Design the link between shoulder and elbow of an 80 kg robot; 300 a year. Datum: shoulder axis y, z toward the elbow axis at z = 610, x forward, mm.
- Shoulder reducer: 284 pilot, y = 245 to 287; flange 325; sixteen M12 on 304.
- Elbow reducer: 255 pilot, y = 250 to 281; sixteen M12 on 275.
- Elbow motor, coaxial: face at y = 328, pilot 130, four M10 on 165; shaft seal 50 × 68 × 8.
- Turret: end face at y = 192. Its 50 mm buffers, at radii 254 and 212, 182° and −113° from x toward z with the arm upright, y = 221 and 193, must stop the arm at −68° and +151°.
- Forearm drum: radius 156, up to y = 246. Its lug, 38 wide at radius 209 and y = 230 and ending at y = 270, must be stopped softly with its middle at −38.5° and −141.5° from x.
- Conduit holders: M6 pairs 52 apart at x = −72, z = 215 and 455, on y = 352.
- Grease: two M10 × 1 plugs to each reducer, from the elbow motor's side.
- Peak torque: 12,250 N m at the shoulder, 7,800 at the elbow.

Two large reducer seats, a motor seat and stops at both ends make this a casting. It is ductile iron, sand-cast with cores, because the stops load it in bending and shock.

The outline is a 179 mm radius hub and a 156 mm radius head, joined by hollow flanks that narrow to about 267 mm. Between them the arm is a box with a 14 mm wall on the turret's side. In its own plane the waist has a section modulus of roughly 450 cm³, so the shoulder's peak gives 12,250 / 450 = 27 MPa.

Hub and head close the box at both ends, so a 160 × 64 window in the near wall supports its core and lets the sand out. A screwed cover shuts it.

Two lugs just outside the hub meet the turret's buffers. Two blocks under the head carry threaded seats for 40 mm buffers, with an iron ledge beside each that catches the forearm's lug if the buffer is crushed. Both reducer seats are machined from one side and the motor seat from the other.

The part in CadQuery (millimetres):

```python
"""Upper arm."""

import cadquery as cq
from math import atan2, cos, radians, sin, sqrt, tan

UPPER_ARM = 610
FOREARM_Y = 70
J3_RANGE = (-190, 66)
STOCK, DRAFT, LONG_DRAFT = 3, 2, 1.2
PITCH = {3: 0.5, 4: 0.7, 5: 0.8, 6: 1, 8: 1.25, 10: 1.5, 12: 1.75, 16: 2}
FINE_PITCH = 1  # M10 x 1, on grease plugs


def polar(r, angle):
    return r * cos(radians(angle)), r * sin(radians(angle))


def ring(d, count, start=0):
    return [polar(d / 2, start + 360 * k / count) for k in range(count)]


def corners(u, v):
    return [(u, v), (-u, v), (-u, -v), (u, -v)]


MOTOR_138 = dict(frame=138, cap=96, length=295, flange=14, pilot=130, circle=165, screw=10, shaft=32, reach=58, key=(10, 8, 45), key_at=32)
SEAT_H = 4
MARK_W = 24
J2_MARK_ANGLE = 45
J3_MARK_ANGLE = 160
J2_SEAT = 245
J2_END = 287
J2_SPIGOT_D = 284
J2_FLANGE_D = 325
J2_CASE_SCREWS = ring(304, 16, 11.25)
HUB_R, HEAD_R, WAIST_R, ARM_WALL = 179, 156, 1250, 14
HUB_Y, ARM_INNER, ARM_MID = 197, 256, 285
HUB_CONE_R = 172  # the cone starts inside the hub's machined face, so that nothing stands proud of it toward the turret
ARM_CROWN = [(285, 285, 0), (295, 315, 3), (310, 345, 14), (320, 358, 38)]  # y at J3, y at J2, inset
HUB_DISH_R, HUB_DISH_Y = 128, 336
ARM_LUGS, ARM_LUG_W, ARM_LUG_DRAFT = [(108, 253, 200), (J2_MARK_ANGLE, 202, 168)], 55, 1.5  # angle, radius, y of the end
ARM_WINDOW_Z = 358
ARM_COVER_W = 200
ARM_COVER_H = 98
ARM_COVER_SCREWS = corners(90, 39)
CLAMP_SPOTS, CLAMP_Y, CLAMP_PITCH = [(-72, 215), (-72, 455)], 352, 52
HUB_PLUGS, HEAD_PLUGS = ring(170, 2, 90), ring(186, 2)
J3_BUFFER, J3_OVERRUN, J3_STOP_Y, J3_STOP_R, J3_LEDGE = (40, 25, 8), 0.5, 230, 209, 12
J3_MOTOR_Y = 328
J3_SEAT = 250
J3_END = 281
J3_SPIGOT_D = 255
J3_CASE_SCREWS = ring(275, 16, 11.25)
J3_INPUT_SEAL = (50, 68, 8)
DRUM_FAR = 176
ELBOW_LUG_ANGLE, ELBOW_LUG = 28, ((95, 202, 56, 70), (DRUM_FAR + 24, 212, 20, 18))  # y from the forearm's centre line (at FOREARM_Y), radius, length and width at its root and tip


def near(y, x=0, z=0):
    return cq.Workplane(cq.Plane((x, y, z), (1, 0, 0), (0, -1, 0)))


def far(y, x=0, z=0):
    return cq.Workplane(cq.Plane((x, y, z), (1, 0, 0), (0, 1, 0)))


def outline(at, points):
    """A closed wire with corners (u, v), or (u, v, radius) where they are rounded."""
    spots = [cq.Vector(p[0], p[1]) for p in points]
    for k, p in enumerate(points):
        here = start = spots[k]
        if len(p) == 3:
            a, b = (spots[k - 1] - here).normalized(), (spots[(k + 1) % len(spots)] - here).normalized()
            half = a.getAngle(b) / 2
            start = here + a * (p[2] / tan(half))
            middle = here + (a + b).normalized() * (p[2] / sin(half) - p[2])
            end = here + b * (p[2] / tan(half))
        at = at.lineTo(start.x, start.y) if k else at.moveTo(start.x, start.y)
        if len(p) == 3:
            at = at.threePointArc(middle, end)
    return at.close()


def oblong(at, w, h, r, u=0, v=0):
    return outline(at, [(u + a, v + b, r) for a, b in corners(w / 2, h / 2)])


def spin(points, z=0):
    """Revolves the section (radius, y) about the joint's axis at height z."""
    return outline(cq.Workplane("XY", origin=(0, 0, z)), points).revolve(360, (0, 0, 0), (0, 1, 0))


def cut_all(body, at, spots, points):
    tool = outline(cq.Workplane("XZ"), points).revolve(360, (0, 0, 0), (0, 1, 0)).val()
    return body.cut(at.pushPoints(spots).eachpoint(lambda spot: tool.moved(spot), True))


def bore(body, at, d, depth, above=STOCK + 1, lead=0):
    """A round seat with a flat floor; lead is its chamfer."""
    mouth = [(d / 2, -lead), (d / 2 + lead, 0), (d / 2, 0)] if lead else []
    return cut_all(body, at, [(0, 0)], [(0, -depth), (d / 2, -depth), *mouth, (d / 2, above), (0, above)])


def point(d, jig):
    return d / 2 / tan(radians(59 if jig else 70))


def tap(body, at, spots, d, depth, above=0.5, jig=False, fine=False):
    pitch = FINE_PITCH if fine else PITCH[d]
    core, deep = round((d - pitch) * 10 + 0.01) / 10, depth + 2 * pitch
    return cut_all(body, at, spots, [(0, -deep - point(core, jig)), (core / 2, -deep), (core / 2, -depth), (d / 2, -depth), (d / 2, above), (0, above)])


def motor_seat(body, at, motor, thread):
    body = bore(body, at, motor["pilot"], SEAT_H, above=0.5, lead=0.5)
    return tap(body, at, ring(motor["circle"], 4, 45), motor["screw"], thread)


def stop_block(stop, axis, section, start, end, ledge):
    """A block under a buffer. Its section is (outward from the axis, toward the lug) from the middle of the seat, and it runs along y with draft."""
    toward = cq.Vector(stop.zDir.x, 0, stop.zDir.z).normalized()
    outward = toward.cross(cq.Vector(0, 1, 0))
    if outward.dot(stop.origin - axis) < 0:
        outward = outward * -1
    points = []
    for a, b, *r in section:
        spot = stop.origin + outward * a + toward * b
        points.append((spot.x, spot.z, *r))
    return (
        outline(near(start), points)
        .extrude(start - end, taper=LONG_DRAFT)
        .cut(cq.Workplane(stop).workplane(offset=ledge).rect(200, 200).extrude(40))
        .cut(cq.Workplane(stop).moveTo(-26, 0).rect(100, 200).extrude(ledge))
    )


WAIST_Z = ((HUB_R + WAIST_R) ** 2 - (HEAD_R + WAIST_R) ** 2 + UPPER_ARM ** 2) / (2 * UPPER_ARM)
J3_GREASE_Y = J3_MOTOR_Y - 5
WAIST_X = sqrt((HUB_R + WAIST_R) ** 2 - WAIST_Z ** 2)


def j3_stop(side):
    """The buffer's seat, which faces the flank of the elbow's lug just past one end of J3's range."""
    (root_y, _, _, root_w), (tip_y, _, _, tip_w) = ELBOW_LUG
    u, v = polar(1, J3_RANGE[1] + J3_OVERRUN - ELBOW_LUG_ANGLE)
    outward, toward, lean = cq.Vector(side * u, 0, -v), cq.Vector(side * v, 0, u), (root_w - tip_w) / 2 / (tip_y - root_y)
    flank = cq.Vector(0, J3_STOP_Y, UPPER_ARM) + outward * J3_STOP_R - toward * (root_w / 2 - (J3_STOP_Y - FOREARM_Y - root_y) * lean)
    facing = (toward - cq.Vector(0, lean, 0)).normalized()
    return cq.Plane(flank - facing * J3_BUFFER[1], cq.Vector(0, 1, 0) + toward * lean, facing)


J3_STOPS = [j3_stop(1), j3_stop(-1)]


def arm_outline(at, inset):
    """Hub, head and the hollow flanks between them."""
    centre, head, waist = cq.Vector(WAIST_X, WAIST_Z), cq.Vector(0, UPPER_ARM), WAIST_R + inset
    flank = [centre - centre.normalized() * waist, centre - cq.Vector(waist, 0), centre - (centre - head).normalized() * waist]
    other = [cq.Vector(-p.x, p.y) for p in flank]
    return (
        at.moveTo(flank[0].x, flank[0].y)
        .threePointArc(flank[1], flank[2])
        .threePointArc((0, UPPER_ARM + HEAD_R - inset), other[2])
        .threePointArc(other[1], other[0])
        .threePointArc((0, inset - HUB_R), flank[0])
        .close()
        .val()
    )


def crown(at_head, at_hub):
    lean = atan2(at_hub - at_head, UPPER_ARM)
    origin = (0, at_head + UPPER_ARM * sin(lean), UPPER_ARM - UPPER_ARM * cos(lean))
    return cq.Workplane(cq.Plane(origin, (1, 0, 0), (0, -cos(lean), -sin(lean))))


def upper_arm_skin():
    skin = cq.Workplane(obj=cq.Solid.makeLoft([arm_outline(near(ARM_MID), 0), arm_outline(near(HUB_Y - STOCK), 6)], True))
    skin = skin.cut(spin([(HUB_CONE_R, HUB_Y - 6), (210, 243, 10), (240, ARM_INNER, 10), (900, ARM_INNER), (900, HUB_Y - 6)]))
    skin = skin.union(cq.Workplane(obj=cq.Solid.makeLoft([arm_outline(crown(a, b), inset) for a, b, inset in ARM_CROWN])))
    skin = skin.union(near(ARM_INNER + 1, 0, UPPER_ARM).circle(HEAD_R - 3).extrude(ARM_INNER + 1 - J3_SEAT + STOCK, taper=DRAFT))

    # the motor's pad, with a fillet at its foot
    skin = skin.union(oblong(far(300, 0, UPPER_ARM), 156, 156, 22).extrude(J3_MOTOR_Y + STOCK - 300, taper=6))
    foot = cq.selectors.BoxSelector((-82, 310, UPPER_ARM - 82), (82, J3_MOTOR_Y + 1, UPPER_ARM + 82), boundingbox=True)
    skin = skin.edges(foot).fillet(4)

    skin = skin.union(far(305, 0, UPPER_ARM).pushPoints(HEAD_PLUGS).circle(13).extrude(J3_GREASE_Y - 305, taper=5))
    skin = skin.cut(spin([(0, HUB_DISH_Y), (HUB_DISH_R - 6, HUB_DISH_Y, 8), (HUB_DISH_R + 6, HUB_DISH_Y + 40), (0, HUB_DISH_Y + 40)]))
    for angle, r, y in ARM_LUGS:  # stop lugs of J2
        x, z = polar(r, angle)
        lug = cq.Workplane(cq.Plane((x, ARM_MID, z), (x, 0, z), (0, -1, 0)))
        skin = skin.union(oblong(lug, 49, ARM_LUG_W, 5).extrude(ARM_MID - y, taper=ARM_LUG_DRAFT))
    for stop in J3_STOPS:  # the lug meets the ledge before the forearm can meet the turret
        section = [(-22, 26), (22, 26), (22, -18, 6), (6, -46, 6), (-22, -46, 6)]
        skin = skin.union(stop_block(stop, cq.Vector(0, 0, UPPER_ARM), section, ARM_MID, 213, J3_LEDGE))
    x, z = polar(HEAD_R + 6, -J3_MARK_ANGLE)
    head_pad = cq.Workplane(cq.Plane((x, ARM_MID, UPPER_ARM + z), (z, 0, -x), (0, -1, 0)))
    skin = skin.union(oblong(head_pad, MARK_W + 8, 24, 3, 0, -12).extrude(ARM_MID - J3_SEAT - 3, taper=DRAFT))
    skin = skin.union(oblong(near(ARM_INNER + 1, 0, ARM_WINDOW_Z), ARM_COVER_W + 12, ARM_COVER_H + 12, 14).extrude(4, taper=8))
    for x, z in CLAMP_SPOTS:
        skin = skin.union(far(310, x, z).slot2D(CLAMP_PITCH + 28, 28).extrude(CLAMP_Y - 310, taper=4))
    return skin


def upper_arm_room():
    sections = [arm_outline(near(ARM_INNER + ARM_WALL), ARM_WALL + 3), arm_outline(crown(292, 320), ARM_WALL + 4), arm_outline(crown(304, 343), ARM_WALL + 28)]
    return (
        cq.Workplane(obj=cq.Solid.makeLoft(sections, True))
        .cut(far(200).circle(HUB_R - 10).extrude(200))
        .cut(far(200, 0, UPPER_ARM).circle(HEAD_R - 2).extrude(200))
        .union(oblong(near(ARM_INNER + ARM_WALL + 5, 0, ARM_WINDOW_Z), ARM_COVER_W - 40, ARM_COVER_H - 34, 16).extrude(45))
        .union(spin([(0, HUB_Y - 25), (J2_FLANGE_D / 2 - 2, HUB_Y - 25), (J2_FLANGE_D / 2 - 2, J2_SEAT - STOCK), (J2_SPIGOT_D / 2 - STOCK, J2_SEAT - STOCK), (J2_SPIGOT_D / 2 - STOCK, J2_END + 1),
                     (J2_SPIGOT_D / 2 - 7, J2_END + 1), (J2_SPIGOT_D / 2 - 10, HUB_DISH_Y - 20, 16), (0, HUB_DISH_Y - 20)]))
        .union(spin([(0, J3_SEAT - 25), (J3_SPIGOT_D / 2 - STOCK, J3_SEAT - 25), (J3_SPIGOT_D / 2 - STOCK, J3_END + 1), (J3_SPIGOT_D / 2 - 8, J3_END + 1),
                     (100, 300, 10), (29, 300), (29, J3_MOTOR_Y + 20), (0, J3_MOTOR_Y + 20)], UPPER_ARM))
    )


ARM_COVER_SEAT = near(ARM_INNER - 2, 0, ARM_WINDOW_Z)

arm = upper_arm_skin().cut(upper_arm_room())
arm = tap(arm, far(HUB_DISH_Y), HUB_PLUGS, 10, 24, jig=True, fine=True)
arm = tap(arm, far(J3_GREASE_Y, 0, UPPER_ARM), HEAD_PLUGS, 10, 28, jig=True, fine=True)
arm = bore(arm, near(HUB_Y), 2 * HUB_R - 2, 0)
arm = bore(arm, near(HUB_Y), J2_FLANGE_D + 2, J2_SEAT - HUB_Y, above=0.5, lead=1)
arm = bore(arm, near(J2_SEAT), J2_SPIGOT_D, J2_END + 1.5 - J2_SEAT, above=0.5, lead=1)
arm = tap(arm, near(J2_SEAT), J2_CASE_SCREWS, 12, 24)
head = near(J3_SEAT, 0, UPPER_ARM)
arm = bore(arm, head, 2 * HEAD_R + 2, 0)
arm = bore(arm, head, J3_SPIGOT_D, J3_END + 1.5 - J3_SEAT, above=0.5, lead=1)
arm = tap(arm, head, J3_CASE_SCREWS, 12, 21)
arm = arm.cut(oblong(ARM_COVER_SEAT, ARM_COVER_W + 18, ARM_COVER_H + 18, 14).extrude(3))
arm = tap(arm, ARM_COVER_SEAT, ARM_COVER_SCREWS, 5, 10)
seat = far(J3_MOTOR_Y, 0, UPPER_ARM)
arm = bore(arm, seat, 204, 0)
arm = motor_seat(arm, seat, MOTOR_138, 19)
arm = bore(arm, far(J3_MOTOR_Y - SEAT_H, 0, UPPER_ARM), J3_INPUT_SEAL[1], J3_INPUT_SEAL[2] + 2, above=0.5, lead=0.5)
for x, z in CLAMP_SPOTS:
    arm = tap(arm, far(CLAMP_Y, x, z), ring(CLAMP_PITCH, 2), 6, 12)
for stop in J3_STOPS:
    arm = tap(arm, cq.Workplane(stop), [(0, 0)], J3_BUFFER[2], 14, jig=True)

result = arm
```
